One block a year is needed for the right side of a rover, at the end of a 25 mm square suspension arm. Take the bogie pivot's axis and the arm's middle plane as datum. The arm ends 12 mm behind the pivot, and has an M4 thread on its outer side 20 mm ahead. A 13.85 mm bush runs outward from the arm along the pivot; on the inner side an 18 mm washer must reach the arm. The bogie's bearings begin 28.5 mm out. Its 5 mm stop dowel circles the pivot at 14 mm radius, reaches in to 18.5 mm, and must be stopped 30° each side of a line that points down and 4.5° forward, at up to 8.4 N·m in a mishap. The block also holds a ball post with a 6.95 × 13.5 mm spigot. The post's shoulder is 18 mm behind, 45 mm below and 5 mm outside the datum, and its link pulls or pushes with about 20 N.

Sleeve, curved stop and hanging arm make an awkward shape to mill for a single piece, so I print it in ABS and drill it. The bush passes through a 14 mm hole without bearing on the plastic, which leaves the print only the stop and link loads.

A sleeve 39 mm long fits the bar with 0.3 mm of play, and one M4 screw holds it. A boss rises to 27.5 mm, 1 mm short of the bearings. Beside it lies a slot 5.5 mm wide and 10 mm deep. The dowel enters it by 9 mm, so 8.4 N·m / 14 mm = 600 N gives 13 MPa on a round end that beds the pin; this is to be tested.

The link's arm is 13.5 mm thick to take the whole spigot, and a 6 mm rib braces it against the sleeve. A 19 mm opening on the inner side admits the washer.

The model, in FreeCAD:

```python
"""Right end block. A sleeve on the short arm's end, with the bogie's stops and the arm for the differential's link. About the bogie pivot; z runs outward."""

import math
import FreeCAD as App
import Part
from FreeCAD import Vector

SHORT, LONG, BEND = 163, 220, 16  # rocker axis to bogie pivot, and along the long arm to the lone axle; the arms' bend from a straight line
LONE_DROP = 30  # lone axle under the long arm's centre line
BOGIE_BASE, LEG = 225, 72  # axle to axle; beam's underside to axle
BOGIE_SWING = 30
LEAD = 0.5  # lead-in chamfers
CLEAR_M4 = 4.5
WIDE_WASHER_M6 = (6.4, 18)
PROFILE = 25
FACE = PROFILE / 2
BLOCK_AXIS = 21
STOP_D = 5
STOP_R = 14
STOP_OUT = 10
STOP_SLOT = 5.5
STOP_LOBE = 11
BUSH_HOLE = 14
SLEEVE_H, SLEEVE_W, SOCKET = 32, 33, 25.3
SLEEVE_WALL = (SLEEVE_W - PROFILE) / 2
END_TAIL, END_ARM, END_SCREW, END_BOSS_D, END_BOSS = 12, 27, 20, 22, 11
END_TOP = SLEEVE_W / 2 + END_BOSS
BAR_T = 15
BAR_WALL = 1.5
POST_HOLE = 7
POST_SPIGOT = BAR_T - BAR_WALL
DROP_BACK, DROP_DOWN, DROP_OUT, DROP_TIP_D, DROP_RIB = 18, 45, 5, 14, 6  # the end block's arm for the link, from the bogie pivot
X, Y, Z = Vector(1, 0, 0), Vector(0, 1, 0), Vector(0, 0, 1)


def sin(degrees):
    return math.sin(math.radians(degrees))


def cos(degrees):
    return math.cos(math.radians(degrees))


def rod(d, z0, z1, x=0, y=0):
    return Part.makeCylinder(d / 2, z1 - z0, Vector(x, y, z0))


def brick(x0, x1, y0, y1, z0, z1):
    return Part.makeBox(x1 - x0, y1 - y0, z1 - z0, Vector(x0, y0, z0))


def socket(floor, mouth, z0):
    """Room for a profile's end along x, with a lead-in."""
    room = brick(floor, mouth + 1, -SOCKET / 2, SOCKET / 2, z0, z0 + SOCKET)
    wide, narrow = SOCKET / 2 + LEAD, SOCKET / 2
    lead = Part.makeWedge(-wide, 0, -wide, -narrow, -narrow, wide, LEAD, wide, narrow, narrow)
    lead = lead.rotated(Vector(0, 0, 0), Z, 90).translated(Vector(mouth, 0, z0 + SOCKET / 2))
    return [room, lead]


def curved_slot(radius, start, sweep, width, z=0):
    end, middle = start + sweep, start + sweep / 2
    inner, outer = radius - width / 2, radius + width / 2

    def at(r, angle, along=0):
        return Vector(r * cos(angle) - along * sin(angle), r * sin(angle) + along * cos(angle), z)

    arcs = [
        Part.Arc(at(outer, start), at(outer, middle), at(outer, end)),
        Part.Arc(at(outer, end), at(radius, end, width / 2), at(inner, end)),
        Part.Arc(at(inner, end), at(inner, middle), at(inner, start)),
        Part.Arc(at(inner, start), at(radius, start, -width / 2), at(outer, start)),
    ]
    return Part.Face(Part.Wire([arc.toShape() for arc in arcs]))


def stop_track(body, z0, z1, middle, swing):
    """A lobe beside a boss, and in it the slot in which a stop pin swings each way from middle."""
    half = swing - math.degrees((STOP_SLOT - STOP_D) / 2 / STOP_R)
    lobe = curved_slot(STOP_R, middle - half, 2 * half, STOP_LOBE, z0).extrude(Z * (z1 - z0))
    slot = curved_slot(STOP_R, middle - half, 2 * half, STOP_SLOT, z1 - STOP_OUT).extrude(Z * STOP_OUT)
    return body.fuse(lobe).cut(slot)


def pitch(degrees):
    """Lifts the lone wheel's end."""
    return App.Rotation(Y, -degrees)


BOGIE_DROP = BLOCK_AXIS + PROFILE + LEG
LONE_AXLE = pitch(-BEND).multVec(Vector(LONG, 0, -LONE_DROP))


def stance(tilt):
    """The short arm's pitch at which a side's first and last wheel stand level, its bogie being tilted so far."""
    reach, drop = LONE_AXLE.x + SHORT, BOGIE_BASE / 2 * sin(tilt) + BOGIE_DROP * cos(tilt)
    return -math.degrees(math.asin(drop / math.hypot(reach, LONE_AXLE.z)) + math.atan2(LONE_AXLE.z, reach))


LEVEL = stance(0)

half, under, front = SLEEVE_W / 2, -SLEEVE_H / 2, POST_SPIGOT - DROP_BACK

block = brick(-END_TAIL, END_ARM, under, -under, -half, half)
block = block.fuse(rod(END_BOSS_D, half, END_TOP))
block = stop_track(block, half - SLEEVE_WALL, END_TOP, -90 - LEVEL, BOGIE_SWING)

tip_top = Vector(-DROP_BACK, -DROP_DOWN, DROP_OUT + DROP_TIP_D / 2)
tip_end = Vector(-DROP_BACK, -DROP_DOWN - DROP_TIP_D / 2, DROP_OUT)
tip_bottom = Vector(-DROP_BACK, -DROP_DOWN, DROP_OUT - DROP_TIP_D / 2)
sides = Part.makePolygon([
    tip_bottom,
    Vector(-DROP_BACK, under, -half),
    Vector(-DROP_BACK, -FACE - LEAD, -half),
    Vector(-DROP_BACK, -FACE - LEAD, half),
    Vector(-DROP_BACK, under, half),
    tip_top,
])
tip = Part.Arc(tip_top, tip_end, tip_bottom).toShape()
arm = Part.Face(Part.Wire(sides.Edges + [tip])).extrude(X * POST_SPIGOT)

rib_z = DROP_OUT - DROP_RIB / 2
corners = [
    Vector(front, under, rib_z),
    Vector(front, DROP_TIP_D / 2 - DROP_DOWN, rib_z),
    Vector(END_TAIL, under, rib_z),
]
rib = Part.Face(Part.makePolygon(corners + corners[:1])).extrude(Z * DROP_RIB)
block = block.fuse(arm).fuse(rib).removeSplitter()

for tool in socket(-END_TAIL, END_ARM, -SOCKET / 2):
    block = block.cut(tool)
block = block.cut(rod(CLEAR_M4, 0, half, END_SCREW))
block = block.cut(rod(BUSH_HOLE, 0, END_TOP))
block = block.cut(rod(WIDE_WASHER_M6[1] + 1, -half, 0))
block = block.cut(Part.makeCylinder(POST_HOLE / 2, POST_SPIGOT, Vector(-DROP_BACK, -DROP_DOWN, DROP_OUT), X))

result = block.removeSplitter()
Part.show(result)
```
